This part lies on each end of a wound stator pack and keeps the end turns off the iron. The same part must serve both ends, so 12,000 a year.

All radii are from the motor's axis. The pack has twelve teeth, 14 mm wide, from 47 mm out to the slot floor at 72 mm. Six 4 mm holes lie at 76 mm, every second tooth. Slot liners stand 3 mm out of the pack along the slot walls.

A needle winds 55 turns of 1.32 mm wire round each tooth and both insulators. The coil runs from 51.25 to 71.75 mm, and builds up 4.4 mm at its inner end and 9.9 mm at its outer end. It must not slip off either end while it is wound.

The rotor inside is 92 mm across, the housing bore outside is 164 mm, and leads pass 21 mm above the pack. Insulation class F, with varnish.

The wire pulls hard on this part and the winding runs hot, so I mould it in PPS with 40 % glass. Everything draws in one direction, with the parting at the face that lies on the pack.

Each tooth gets a finger of its own width, 5.5 mm high. Its top edges have a 2.5 mm radius, so the wire is not bent sharply. A hollow 3 mm deep under each finger keeps its walls at about 2.5 mm.

A lip at the inner end stands 12.5 mm high, against a coil top at 5.5 + 4.4 = 9.9 mm. The fence at the outer end is 16 mm high, against 15.4 mm. Both are 2 mm thick at the foot and drafted 1 degree.

A 3 mm ring, 160 mm across, ties the fingers together. Its opening reaches out to 72.5 mm, clear of the liners. Two tapered pegs, 3 mm long, drop into opposite holes of the pack, so the part fits either end.

CAD program (CadQuery, mm):

```python
"""End insulator. Lies on the end of the pack: a finger on each tooth, with a lip and a fence that keep the coil."""

import math

import cadquery as cq

SLOTS = 12
TOOTH_W = 14
STACK_PIN_D = 4
STACK_PIN_R = 76
INSULATOR_D, INSULATOR_T, INSULATOR_RING_T, PEG_L = 160, 2, 3, 3
FINGER_T, FINGER_R, FINGER_WALL = 5.5, 2.5, 2.5
LIP_FROM, LIP_W, LIP_H, FENCE_FROM, FENCE_W, FENCE_H, MOULD_DRAFT = 47.3, TOOTH_W, 12.5, 72.5, 30, 16, 1
HALF_PITCH = 180 / SLOTS


def finger_hollows():
    outline = (
        cq.Sketch()
        .rect(FENCE_FROM - LIP_FROM - 2 * INSULATOR_T, TOOTH_W - 2 * FINGER_WALL)
        .vertices()
        .fillet(1)
        .reset()
    )
    return (
        cq.Workplane("XY")
        .polarArray((LIP_FROM + INSULATOR_T + FENCE_FROM) / 2, 0, 360, SLOTS)
        .placeSketch(outline)
        .extrude(FINGER_T - FINGER_WALL, taper=2 * MOULD_DRAFT)
    )


insulator = (
    cq.Workplane("XY")
    .circle(INSULATOR_D / 2)
    .polygon(SLOTS, 2 * FENCE_FROM / math.cos(math.radians(HALF_PITCH)))
    .extrude(INSULATOR_RING_T)
    .rotate((0, 0, 0), (0, 0, 1), HALF_PITCH)
)

finger = (
    cq.Workplane("YZ", origin=(LIP_FROM + 1, 0, 0))
    .center(0, FINGER_T / 2)
    .rect(TOOTH_W, FINGER_T)
    .extrude(FENCE_FROM - LIP_FROM)
    .edges("|X and >Z")
    .fillet(FINGER_R)
)
for k in range(SLOTS):
    insulator = insulator.union(finger.rotate((0, 0, 0), (0, 0, 1), k * 2 * HALF_PITCH))

for start, wide, high in ((LIP_FROM, LIP_W, LIP_H), (FENCE_FROM, FENCE_W, FENCE_H)):
    insulator = insulator.union(
        cq.Workplane("XY")
        .polarArray(start + INSULATOR_T / 2, 0, 360, SLOTS)
        .rect(INSULATOR_T, wide)
        .extrude(high, taper=MOULD_DRAFT)
    )

insulator = insulator.cut(finger_hollows())

peg = cq.Solid.makeCone(STACK_PIN_D / 2 - 0.3, STACK_PIN_D / 2 - 0.1, PEG_L, pnt=cq.Vector(0, 0, -PEG_L))
for x in (STACK_PIN_R, -STACK_PIN_R):
    insulator = insulator.union(cq.Workplane(obj=peg).translate((x, 0, 0)))

result = insulator
```
